A floor must part the live busbar chamber from the drawers and cables below. Warm air has to pass it; a finger must not. Coordinates are x, y (back) and height from the frame's lower front left corner.

- Cross rails carry it at 1950, y 0-40 and 760-800. Side rails end at x 38 and 962. Screw heads in the corners reach 47 in, 68 from front and rear.
- A post below ends at height 1900. A screw comes up through its top at x 620, y 460, and bites in the floor.
- Live bars, 120 x 6, pass at x 110, 220 and 330, y 455-575, into a closed duct, x 60-380, y 437-595. Their joint bolts hang down to 1923, as far as x 401.
- An earth bar, 5 x 45, hangs by its bent tab at x 388, y 405.5.
- Clamp beams at x 500 and 800 are screwed down at y 30 and 624, 25 either side. With a clamp at the left, they share 47 kg of copper.
- The front rail also takes the screw of a door's stay, at x 225, y 30, and the rear rail takes one at x 500, y 770. A wall behind the bars is screwed down to the floor at x 200 and 800, y 693.
- The control supply's wire goes down at x 618, y 385, in a grommet for a 12 mm hole.

Live parts need 14 mm of air. 600 a year.

A flat floor at the rails' level would run into the live joint bolts, which hang 27 mm lower. So the middle is a trough 50 mm deep, with ledges that rest on the cross rails. It leaves 21 mm of air under the bolts, against the 14 required.

All three bars share one opening, 280 x 156 mm, with 27 mm beside them and 18 in front and behind. It lies wholly over the closed duct, so it opens no way to the drawers. Elsewhere air passes slots only 5 mm wide: 28 in the floor on the cable side, and a row in each upturned end, which admits the air rising along the cabinet's sides.

The earth bar's slot is 13 mm wide to clear its bend, and the tab rests on the edge. The corners are cut back to pass the screw heads.

It is punched and folded from 1.5 mm galvanised steel. The trough's walls stiffen the sheet close to the clamp beams' rear feet.

The model, in FreeCAD:

```python
"""Busbar floor. Its one large opening lies wholly over the bar duct, and slotted flanges close the trough's ends.
x and y are the cabinet's; z = 0 is the trough's underside, at height 1900."""

import FreeCAD as App
import Part
from FreeCAD import Vector
from math import sqrt

W = 1000
D = 800
T = 2
THIN = 1.5
PILOT, CLEAR = 4.4, 6  # holes for the 5.5 thread-forming screw
WEB, FLANGE, WING = 50, 40, 72
GRID = 25
GRID_LINE = 30
MID_Y = 460
MID_TAB = 10
DIVIDER_X = 590
STAY_POST = (225, GRID_LINE)
CLAMP_X = (21, 500, 800)
PE_X = 388
PE_Y = 405.5
PE_W = 45
PE_PLAY = 0.6
DROP_X = 220
DROP_PITCH = 110
DROP_Y = (455, 575)
TROUGH_Y, BUS_WALL_Y, BEAM_SCREW_Y = (42, 610), 680, (GRID_LINE, 624)
GUARD_X, GUARD_SLOT, DROP_CLEAR = FLANGE + 1, (5, 24), (30, 18)  # ends of the busbar chamber's guards, their air slots, and the floor's clearance round the vertical bars
BUS_FLOOR_SCREW = (W / 2, D - GRID_LINE)  # the screws of the clamp beams and of the door's stay hold its front
BUS_WALL_SCREWS = [(x, BUS_WALL_Y + 13) for x in (200, W - 200)]
SUPPLY_HOLE = 12
SUPPLY_AT = (618, 385)
LINK_T = 5
LINK_BEND = 7.5


def outline(corners):
    """A face through square corners (point, radius)."""
    ends, edges = [], []
    for k, (here, r) in enumerate(corners):
        back = (corners[k - 1][0] - here).normalize()
        on = (corners[(k + 1) % len(corners)][0] - here).normalize()
        ends.append((here + back * r, here + (back + on) * (r * (1 - 1 / sqrt(2))), here + on * r))
    for k, (start, middle, end) in enumerate(ends):
        if corners[k][1]:
            edges.append(Part.Arc(start, middle, end).toShape())
        edges.append(Part.LineSegment(end, ends[(k + 1) % len(ends)][0]).toShape())
    return Part.Face(Part.Wire(edges))


def folded(path, t, axis):
    """The section of a strip of thickness t bent square along a path; the metal lies to its left, with the axis towards the viewer."""
    ways = [(b - a).normalize() for a, b in zip(path, path[1:])]
    left, right = [], []
    for point, before, after in zip(path, ways[:1] + ways, ways + ways[-1:]):
        mitre = axis.cross(before + after) * (t / (1 + before.dot(after)))
        turn = round(before.cross(after).dot(axis), 6)
        for side, at, sign in ((left, point + mitre, 1), (right, point, -1)):
            side.append((at, 0 if not turn else t if turn * sign > 0 else 2 * t))
    return outline(right + left[::-1])


def rects(w, h, points, height=THIN):
    return [Part.makeBox(w, h, height, Vector(x - w / 2, y - h / 2, 0)) for x, y in points]


def discs(d, points, z=0):
    return [Part.makeCylinder(d / 2, THIN, Vector(x, y, z)) for x, y in points]


def row(first, last, pitch):
    return [first + k * pitch for k in range(int((last - first) / pitch + 1e-6) + 1)]


def spread(middle, length, pitch):
    """As many places as fit in a length, evenly about its middle."""
    half = length // pitch * pitch / 2
    return row(middle - half, middle + half, pitch)


def pair(u, v, half):
    return [(u - half, v), (u + half, v)]


def beam_screws(x=0):
    return [p for y in BEAM_SCREW_Y for p in pair(x, y, GRID)]


(front, rear), (beside, behind), edge, first = TROUGH_Y, DROP_CLEAR, GUARD_X + 2 * THIN, WING + T
last = rear - 2 * THIN - 1

trough = [(16, WEB), (front, WEB), (front, 0), (rear, 0), (rear, WEB), (D - 16, WEB)]
floor = folded([Vector(edge, y, z) for y, z in trough], THIN, Vector(1, 0, 0)).extrude(Vector(W - 2 * edge, 0, 0))
floor = floor.cut(rects(2 * (FLANGE + 10), 2 * first, [(x, y) for x in (0, W) for y in (0, D)], WEB + THIN))  # pass the screws in the posts' wings

guards = [(GUARD_X, WEB), (GUARD_X, 0), (W - GUARD_X, 0), (W - GUARD_X, WEB)]
guards = folded([Vector(x, first, z) for x, z in guards], THIN, Vector(0, -1, 0)).extrude(Vector(0, last - first, 0))
floor = floor.fuse(guards).removeSplitter()

slot_w, slot_h = GUARD_SLOT
floor = floor.cut([
    Part.makeBox(W, slot_w, slot_h, Vector(0, y - slot_w / 2, (WEB - slot_h) / 2))
    for y in spread((first + last) / 2, last - first - WEB, 2 * slot_w)
])

x0, x1 = DROP_X - DROP_PITCH - beside, DROP_X + DROP_PITCH + beside
y0, y1 = DROP_Y[0] - behind, DROP_Y[1] + behind
drop = outline([(Vector(x, y, 0), 6) for x, y in ((x0, y0), (x1, y0), (x1, y1), (x0, y1))])
holes = [drop.extrude(Vector(0, 0, THIN))]
holes += rects(5, 60, [(x, y) for x in row(660, 920, 20) for y in (120, 520)])
holes += discs(PILOT, [(DIVIDER_X + FLANGE - MID_TAB, MID_Y)])
holes += discs(SUPPLY_HOLE, [SUPPLY_AT])
holes += rects(LINK_T + LINK_BEND + PE_PLAY, PE_W + PE_PLAY, [(PE_X + LINK_BEND / 2, PE_Y)])

beams = [p for x in CLAMP_X[1:] for p in beam_screws(x)]
holes += discs(CLEAR, [BUS_FLOOR_SCREW, STAY_POST] + [p for p in beams if p[1] < front], WEB)
holes += discs(PILOT, BUS_WALL_SCREWS + [p for p in beams if p[1] > rear], WEB)

result = floor.cut(holes).removeSplitter()
Part.show(result)
```
